Up to 50 A enters an electrolyser stack through this positive end plate, from an M6 cable lug centred at (26.5, 69.5), measured in millimetres from the stack's axis with y up, and must spread over a 73.6 mm square mesh pressed on its front face in oxygen-rich deionised water. A 108 mm square frame also seals on the front, with 14 × 5 mm flow slots at (−20.5, 44), (20.5, 44) and (20.5, −44) and a 3 mm peg, 1.4 mm long, at (−46, 28); behind, 11 × 2.5 mm O-rings seal round the same three points and lead to fittings of 5.5 mm bore, and a 118 mm square insulating sheet must reach past the plate's edges. Insulating tubes of 10 mm pass at (±46, ±46), (0, ±46) and (±46, 0), a steel shelf at y = −59 must stay 3 mm away, and 1,000 are needed a year.

Copper would carry the current more easily, but it would dissolve into water that feeds the membranes. Titanium grade 2 survives there. At 1.5 mm thick, 50 A loses about 18 mV across each square of sheet (0.55 µΩm / 1.5 mm × 50 A), which is small beside a cell's 2 V.

The plate is laser cut and tumbled, so everything lies in one flat outline. The tab is 18 mm wide: 1.9 A/mm² in full section and 2.9 beside the 6.4 mm lug hole. Its roots have 1.5 mm fillets.

The body is 117 mm wide, so the insulating sheet overlaps it by 0.5 mm a side. Its lower edge ends at y = −55.5, 3.5 mm above the shelf. Three 5.5 mm bores match the fittings and leave a flat land for the O-rings, and a 4 mm hole clears the peg. Under the mesh the front face gets a masked platinum coat, because bare titanium would grow a resistive oxide.

The model, in build123d:

```python
"""Anode terminal. Positive end."""

from build123d import *

TERMINAL, TERMINAL_R = 117, 12.5
TERMINAL_TRIM = 3  # off the lower edge, which keeps the live plates 3.5 above the shelf
TERMINAL_T = 1.5
TAB_X, TAB_W, TAB_TOP, TAB_R, TAB_ROOT_R = 26.5, 18, 75, 3, 1.5
LUG_Y, LUG_HOLE = 69.5, 6.4  # M6 cable lug, DIN 46235
BOLT_PITCH = 46
SLEEVE_HOLE = 10.4
PORT_X, PORT_Y = 20.5, 44
OXYGEN, HYDROGEN = (-PORT_X, PORT_Y), (PORT_X, PORT_Y)
WATER = (PORT_X, -PORT_Y)  # diagonally across from the oxygen outlet
PORTS = [OXYGEN, HYDROGEN, WATER]
PORT_BORE = 5.5
ANODE_PEG = (-BOLT_PITCH, 28)
PEG_HOLE = 4
BOLTS = [(i * BOLT_PITCH, j * BOLT_PITCH) for i, j in ((-1, 1), (0, 1), (1, 1), (1, 0), (1, -1), (0, -1), (-1, -1), (-1, 0))]


def ported(blind, bore):
    with BuildPart() as layer:
        add(blind)
        with Locations(*PORTS):
            Hole(bore / 2)
    return layer.part


def terminal(tab_x):
    with BuildPart() as plate:
        with BuildSketch() as outline:
            with Locations((0, TERMINAL_TRIM / 2)):
                RectangleRounded(TERMINAL, TERMINAL - TERMINAL_TRIM, TERMINAL_R)
            with Locations((tab_x, TERMINAL / 2)):
                Rectangle(TAB_W, TAB_TOP - TERMINAL / 2, align=(Align.CENTER, Align.MIN))
            roots = outline.vertices().group_by(Axis.Y)[-2].sort_by(Axis.X)[1:3]
            fillet(roots, TAB_ROOT_R)
            fillet(outline.vertices().group_by(Axis.Y)[-1], TAB_R)
        extrude(amount=TERMINAL_T)
        with Locations(*BOLTS):
            Hole(SLEEVE_HOLE / 2)
        with Locations((tab_x, LUG_Y)):
            Hole(LUG_HOLE / 2)
    return plate.part


with BuildPart() as plate:
    add(ported(terminal(TAB_X), PORT_BORE))
    with Locations(ANODE_PEG):
        Hole(PEG_HOLE / 2)

result = plate.part
```
